An oven rack needs an outer frame that carries its other pieces, serves as the handle and slides on two guides in a cavity 454 mm wide and 460 mm deep. Measured from the rack's centre, a cross bar meets both sides at half depth, a 4 mm stop stands under each side at the same place, 20 thin wires cross the front and rear runs out to 200.5 mm each way, and two upright 5 mm legs are fixed to the inside of the rear run at 206 mm each way. With the rack half out, 50 N acts 100 mm ahead of the cross bar and is carried by the two sides, at up to 300 °C. The underside must be flat and smooth. We need 100,000 a year.

I bend the frame from one 5 mm S355-grade wire, with four equal bends in one plane, so the underside is flat without machining. It measures 450 × 410 mm outside, which leaves 2 mm at each wall.

The sides set the wire size. Each takes 50 × 100 / 2 = 2,500 N·mm, over 12.3 mm³, or 204 MPa. Hot, I count on about 240 MPa. A 4 mm wire would see 398 MPa.

The corners have a 15 mm radius on the centre line. The rear run is then straight out to 207.5 mm, so the legs at 206 mm still meet straight wire.

The ends are butt welded and dressed flush. The seam is on a side, 140 mm ahead of the cross bar, where the bending is about a third of that at the bar. It also stays clear of every other joint. Chrome plating follows once the rack is complete.

The model, in OpenSCAD:

```openscad
// Frame. One wire, closed by a butt weld that is dressed flush.

$fn = 96;

WIDTH = 450;
DEPTH = 410;
ROD_D = 5;               // the frame's wire
CORNER_R = 15;           // on the centre line, as are all bend radii
SIDE_X = (WIDTH - ROD_D) / 2;
END_Y = (DEPTH - ROD_D) / 2;

// ends of the straight lengths, where the corner bends begin
BEND_X = SIDE_X - CORNER_R;
BEND_Y = END_Y - CORNER_R;

eps = 0.01;              // overlap of the straight lengths with the bends

// straight length of wire along z, centred
module rod(length) {
    cylinder(h = length + 2 * eps, d = ROD_D, center = true);
}

// quarter bend about the origin, from +x to +y
module bend() {
    rotate_extrude(angle = 90)
        translate([CORNER_R, 0])
            circle(d = ROD_D);
}

module frame() {
    for (s = [-1, 1]) {
        translate([s * SIDE_X, 0, 0])
            rotate([90, 0, 0])
                rod(2 * BEND_Y);
        translate([0, s * END_Y, 0])
            rotate([0, 90, 0])
                rod(2 * BEND_X);
    }

    translate([BEND_X, BEND_Y, 0]) bend();
    translate([-BEND_X, BEND_Y, 0]) rotate(90) bend();
    translate([-BEND_X, -BEND_Y, 0]) rotate(180) bend();
    translate([BEND_X, -BEND_Y, 0]) rotate(270) bend();
}

frame();
```
